House the mainspring of a small wind-up toy. Datum: arbor axis on the partition's face; x to the tail, y up, z towards the knob, in mm.

The spring is a strip, 0.1 × 4 × 353, on a 4.2 core. It should take 8 turns and wants to open wider than its room. Its outer end is a claw bent outward through 120° at 0.45 radius. It must hold 9 N mm, yet a child may wind on with 25 N mm. The arbor is 1.8, with a collar of 2.8 at z 4.2 to 4.7; a 90 N pull on the knob presses it towards +z.

The gear case brings 1.4 pins to z 2.3 at −6, −5.6; 11, 5.8; 21.1, 5.7. Its back is at z −5.9, its ends at x −8 and 23. The partition has 1.4 dowels, 1 long, at 7.5, 5.5 and 21.1, −4.5. Three fast pivots of 1.6 run in it at 13.2, −0.5; 16.8, 3.1; 19, −0.8, and must stay open for oil. Beyond z 2, keep above y −7.4; the toy's shell begins at z 5.8. 200,000 a year.

A 12 mm pocket gives the turns: the strip makes 18.6 turns wound solid on the core and 10.2 against the wall, so about 8 are free. The wall also holds the coil during assembly, once it is pushed in from a winder.

To survive a child's fingers, the claw isn't fixed. It hangs on the undercut flank of one of three notches, 0.8 mm deep. Wound too far, the coil should draw it out and let it click down the next ramp; I expect that at 11 to 16 N mm, to be tested. The wall bulges behind each notch to keep its thickness.

The lid is 1.4 mm, with 0.9 mm left behind the collar's recess. The collar bears there with 90 / 3.3 = 27 MPa. Acetal takes that, runs well on steel and lets the hooks spring. The part is injection moulded. Three bores of 1.32 mm grip the pins, and two hooks snap behind the gear case.

CAD program (CadQuery, mm):

```python
"""Spring cover. The left half of the motor's case, and the cup that holds the spring from the moment it leaves the winder; z = 0 lies on the partition."""

import math
import cadquery as cq

FINE_PLAY = 0.1  # on the diameter of a clockwork bearing
PRESS = 0.08  # on the diameter of a press fit, plastic in plastic
SLIP = 0.1  # on the diameter of a peg that only locates
END_PLAY = 0.15
POINT = 0.2  # lead-in at the pocket's mouth
ARBOR_D = 1.8
ARBOR_COLLAR_D, ARBOR_COLLAR_T = 2.8, 0.5
CASE_WALL = 1
CASE_PLAN = [(-8, -7.5, 2), (4.6, -7.5, 2), (6.4, -6.3, 2), (23, -6.3, 2), (23, 7.6, 2), (-8, 7.6, 5.4)]  # corners and their radii
CASE_PINS, CASE_PIN_D, CASE_BOSS_D = [(-6, -5.6), (11, 5.8), (21.1, 5.7)], 1.4, 3.2
DOWELS = [(7.5, 5.5), (21.1, -4.5)]  # locate the partition on the cover
GEAR_ROOM_TOP = 4.9
SPRING_FLOOR = GEAR_ROOM_TOP + CASE_WALL
SPRING_ROOM_TOP = 10.2
LID_T, NOTCH_LID_T = 1.4, 0.9  # over the spring, where the arbor's collar bears when the knob is pulled, and over the pocket's notches
MOTOR_W = SPRING_ROOM_TOP + LID_T
CASE_PIN_TOP = 8.2
OIL_WINDOW_AT, OIL_WINDOW = (15.2, -0.1), (10, 8.2, 2)  # in the cover, over the fast pivots
HOOK_W, HOOK_BARB_W, HOOK_BARB = 4, 2, 0.5
HOOK_CATCH = -SPRING_FLOOR - SLIP
SPRING_T = 0.1
SPRING_POCKET_D = 12
SPRING_OUTER_R = 5.8
SPRING_CLAW_R = 0.45
SPRING_CLAW_TURN = 120
SPRING_TAILS = (0.3, 0.3)
SLIP_NOTCHES, SLIP_DEPTH, SLIP_UNDERCUT, SLIP_RAMP = 3, 0.8, 20, 22  # the claw should hold the full wind of 9 N mm, and be drawn out of its notch at 11 to 16; to be tested
SLIP_BULGE_R, SLIP_BULGE_AT = 2.2, (5.5, 0.4)


def polar(r, angle, about=(0, 0)):
    return (about[0] + r * math.cos(math.radians(angle)), about[1] + r * math.sin(math.radians(angle)))


def slope(angle):
    return math.tan(math.radians(angle))


CASE_FRONT = CASE_PLAN[0][0]
CASE_REAR = CASE_PLAN[3][0]
CLAW_TIP = polar(SPRING_TAILS[1], 90 - SPRING_CLAW_TURN, polar(SPRING_CLAW_R, 180 - SPRING_CLAW_TURN, (SPRING_OUTER_R + SPRING_CLAW_R, 0)))
SIDE = "XZ"  # sketches of sections along the arbor; its normal points down, to -y


def case_plate():
    plate = cq.Workplane("XY").polyline([corner[:2] for corner in CASE_PLAN]).close().extrude(CASE_WALL)
    for x, y, radius in CASE_PLAN:
        plate = plate.edges(cq.selectors.NearestToPointSelector((x, y, CASE_WALL / 2))).fillet(radius)
    return plate


def slip_notch(depth):
    """The spring's claw hangs on its undercut flank. Overwound, the coil draws the claw out, and it clicks down the ramp of the next notch."""
    r, touch = SPRING_POCKET_D / 2, polar(SPRING_T / 2 + 0.01, -SPRING_CLAW_TURN, CLAW_TIP)
    on_flank = lambda x: (x, touch[1] + (touch[0] - x) * slope(SLIP_UNDERCUT))
    lip = on_flank(SPRING_OUTER_R + SPRING_CLAW_R - 0.1)
    return (
        cq.Workplane("XY")
        .polyline([(r - 0.5, 0), (r, 0), lip, on_flank(r + SLIP_DEPTH), polar(r + SLIP_DEPTH, SLIP_RAMP / 3), polar(r - 0.2, SLIP_RAMP)])
        .close()
        .extrude(depth)
    )


def spring_bulge(height):
    """The pocket's wall bulges behind each notch."""
    return cq.Workplane("XY", origin=(*SLIP_BULGE_AT, CASE_WALL)).circle(SLIP_BULGE_R).extrude(height, taper=0.6)


def at_hooks(part):
    """At both ends of the case: x points outward from its wall."""
    rear = part.translate((CASE_REAR, 0, 0))
    front = part.rotate((0, 0, 0), (0, 0, 1), 180).translate((CASE_FRONT, 0, 0))
    return rear.union(front)


def barb_window():
    """The way through the cover for the steel that forms a hook's barb."""
    length, width, height = 1, HOOK_BARB_W + 0.1, CASE_WALL - HOOK_CATCH
    spread = 2 * height * slope(0.6)
    return (
        cq.Workplane("XY", origin=(0.12 - length / 2, 0, HOOK_CATCH))
        .rect(length, width)
        .workplane(offset=height)
        .rect(length + spread, width + spread)
        .loft(ruled=True)
    )


depth = SPRING_ROOM_TOP - SPRING_FLOOR
notch_angles = [i * 360 / SLIP_NOTCHES for i in range(SLIP_NOTCHES)]

barb = (
    cq.Workplane(SIDE)
    .polyline([(0.3, HOOK_CATCH), (-HOOK_BARB, HOOK_CATCH), (-HOOK_BARB, HOOK_CATCH - 0.3), (0.3, HOOK_CATCH - 1.2)])
    .close()
    .extrude(HOOK_BARB_W / 2, both=True)
)
hook = (
    cq.Workplane("XY", origin=(0.02 + (CASE_WALL + 0.1) / 2, 0, CASE_WALL))
    .rect(CASE_WALL + 0.1, HOOK_W)
    .extrude(HOOK_CATCH - 1.2 - CASE_WALL, taper=0.6)
    .union(barb)
    .union(cq.Workplane("XY").box(0.6, HOOK_W - 0.2, CASE_WALL, centered=(True, True, False)))
)

r, top = SPRING_POCKET_D / 2 + CASE_WALL, MOTOR_W - SPRING_FLOOR
drum = (
    cq.Workplane(SIDE)
    .polyline([(0, CASE_WALL), (r - 0.05, CASE_WALL), (r - 0.1, top - CASE_WALL), (r - 0.1 - CASE_WALL, top), (0, top)])
    .close()
    .revolve(360, (0, 0, 0), (0, 1, 0))
)

window_l, window_w, window_r = OIL_WINDOW
oil_window = (
    cq.Workplane("XY", origin=(*OIL_WINDOW_AT, 0))
    .rect(window_l, window_w)
    .extrude(CASE_WALL)
    .edges("|Z")
    .fillet(window_r)
)
cover = case_plate().cut(oil_window).union(drum)
for angle in notch_angles:
    cover = cover.union(spring_bulge(depth + NOTCH_LID_T - CASE_WALL).rotate((0, 0, 0), (0, 0, 1), angle))

cover = (
    cover
    .union(cq.Workplane("XY").pushPoints(CASE_PINS).circle(CASE_BOSS_D / 2).extrude(CASE_PIN_TOP - SPRING_FLOOR))
    .cut(cq.Workplane("XY").pushPoints(CASE_PINS).circle((CASE_PIN_D - PRESS) / 2).extrude(MOTOR_W))
    .cut(cq.Workplane("XY").pushPoints(DOWELS).circle((CASE_PIN_D + SLIP) / 2).extrude(MOTOR_W))
)

# the pocket, with a lead-in
r = SPRING_POCKET_D / 2
pocket = (
    cq.Workplane(SIDE)
    .polyline([(0, 0), (r + POINT, 0), (r, POINT), (r - depth * slope(0.6), depth), (0, depth)])
    .close()
    .revolve(360, (0, 0, 0), (0, 1, 0))
)
cover = cover.cut(pocket)
for angle in notch_angles:
    cover = cover.cut(slip_notch(depth).rotate((0, 0, 0), (0, 0, 1), angle))

cover = (
    cover
    .cut(cq.Workplane("XY").circle((ARBOR_D + FINE_PLAY) / 2).extrude(MOTOR_W))
    .cut(cq.Workplane("XY").circle(ARBOR_COLLAR_D / 2 + END_PLAY).extrude(SPRING_ROOM_TOP + ARBOR_COLLAR_T - SPRING_FLOOR))
    .union(at_hooks(hook))
    .cut(at_hooks(barb_window()))
)

result = cover
```
